- Four of these join a cylinder tray to the arms that brace an outdoor stand's legs; 80,000 a year.
- Datum: the arm's inner end, on its centre line, at the tray's flat underside.
- The arm is a steel channel 64.6 mm wide and 25 mm high. The owner slides it in from outside, after both pieces have been powder coated.
- The arm has an M6 thread in each side, 87 mm out and 12.5 mm down. The bolts carry 14 mm washers.
- The tray is 1.5 mm steel and covers the arm to 98 mm out. Its two skirts, reaching 26.5 mm down, end against this part's sides 71 mm out.
- A dish in the tray leaves room for no more than 10 mm inboard of the datum.
- Loads: 133 N pull along the arm, 85 N downward.
- Wet surroundings.

The arm has to slide in by hand, then be clamped and share the tray's load. A plain U of 1.5 mm DC01, open at the top, does this: the tray closes the fourth side, so there is no tube to form. It matches the tray's thickness for welding, and a progressive die suits 80,000 a year.

Inside it is 65.2 mm wide, which leaves 0.3 mm a side for coating and tolerance. In height the arm has 0.9 mm. The bolts draw the sides in onto the arm.

It is 103 mm long, from 5 mm inboard of the arm's end to the tray's edge, so the arm is held over 98 mm. The bolt holes are 7 mm for M6, to take up weld and bend errors, and lie 11 mm from the outer end. The sides are flat over their top 24 mm, where the tray's skirts meet them, which gives the weld a straight line.

The model, in FreeCAD:

```python
"""Tray socket.

The origin lies on the arm's centre line at the tray's flat underside, 150 mm inboard
of the arm's inner end; x runs outward along the arm, z up.
"""

import FreeCAD as App
import Part
from FreeCAD import Vector

SHEET_T = 1.5
ARM_T = 2
FIT = 0.3  # room a side, for coat and tolerances, where pieces slide together
M6_WIDE = 7
LEG_W = 60
CLAMP_HALF = LEG_W / 2 + FIT
SOCKET_S = (145, 248)
TRAY_BOLT_S = 237
ARM_W = 2 * (CLAMP_HALF + ARM_T)
ARM_H = 25
SOCKET_W, SOCKET_H = ARM_W + 2 * (FIT + SHEET_T), ARM_H + 3 * FIT + SHEET_T


t, (start, end) = SHEET_T, SOCKET_S


def rounded_block(width, height, radius):
    """A block hanging from z = 0, its two long bottom edges rounded."""
    block = Part.makeBox(end - start, width, height, Vector(start, -width / 2, -height))
    long_bottom_edges = [
        e
        for e in block.Edges
        if e.CenterOfMass.z < -height + 0.001 and abs(e.CenterOfMass.y) > 0.001
    ]
    return block.makeFillet(radius, long_bottom_edges)


inside = rounded_block(SOCKET_W - 2 * t, SOCKET_H - t, t)
bolt_hole = Part.makeCylinder(
    M6_WIDE / 2,
    2 * SOCKET_W,
    Vector(TRAY_BOLT_S, -SOCKET_W, -ARM_H / 2),
    Vector(0, 1, 0),
)

result = rounded_block(SOCKET_W, SOCKET_H, 2 * t).cut(inside).cut(bolt_hole)
Part.show(result)
```
